The loader's coupler plate lies flat against this piece, and everything else in the coupler is welded to its back. Heights run up the piece from its foot.

Side guides stand on the back with their outer faces 299.5 mm each side of the centre. They can be welded only from outside, because the pocket between them must stay free of beads. A 12 mm thick hood leaves the back face at 265 mm and slopes down and backward at 45 degrees; its square front edge is to be welded from above. A ledge crosses at 20 mm. In front, three 12 mm ribs support the piece at the centre and 267 mm each side, and its top edge meets a cross plate. The loader pushes forward with about 27 kN near the foot. 2,000 a year, used outdoors.

A flat face, with room for welds around it, is all that is needed. It is a plain rectangle of S355, 615 × 282 × 8 mm, laser cut and not folded, so the loader's plate has a flat seat.

The width follows from the guides: 599 mm over their outer faces, plus 8 mm of land each side for the outside fillets.

The height follows from the hood. Its square edge and the plate's back form a 45 degree groove. Filling that to the hood's full 12 mm thickness takes 12 / sin 45° = 17 mm of plate above the 265 mm line, so the plate ends at 282 mm.

The thrust near the foot lands where the ledge stiffens the plate between the ribs. There are no holes, because every neighbour is welded on. It is powder coated with the frame.

The model, in OpenSCAD:

```openscad
// Mounting plate.

$fn = 96;

THICK = 8;
THIN = 6;
POCKET_W = 587;
HOOD_T = 12;
HOOD_ANGLE = 45;
LEDGE_Z = 20;
POCKET_H = 237;  // from the ledge's top to the point of the vee
WELD_LAND = 8;  // plate and hood stand out past each guide, for welds outside the pocket
HOOD_Z = LEDGE_Z + THICK + POCKET_H;
MOUNT_W = POCKET_W + 2 * (THIN + WELD_LAND);
MOUNT_H = HOOD_Z + round(HOOD_T / sin(HOOD_ANGLE));

module plate() {
    translate([-MOUNT_W / 2, 0, 0])
        cube([MOUNT_W, MOUNT_H, THICK]);
}

plate();
```
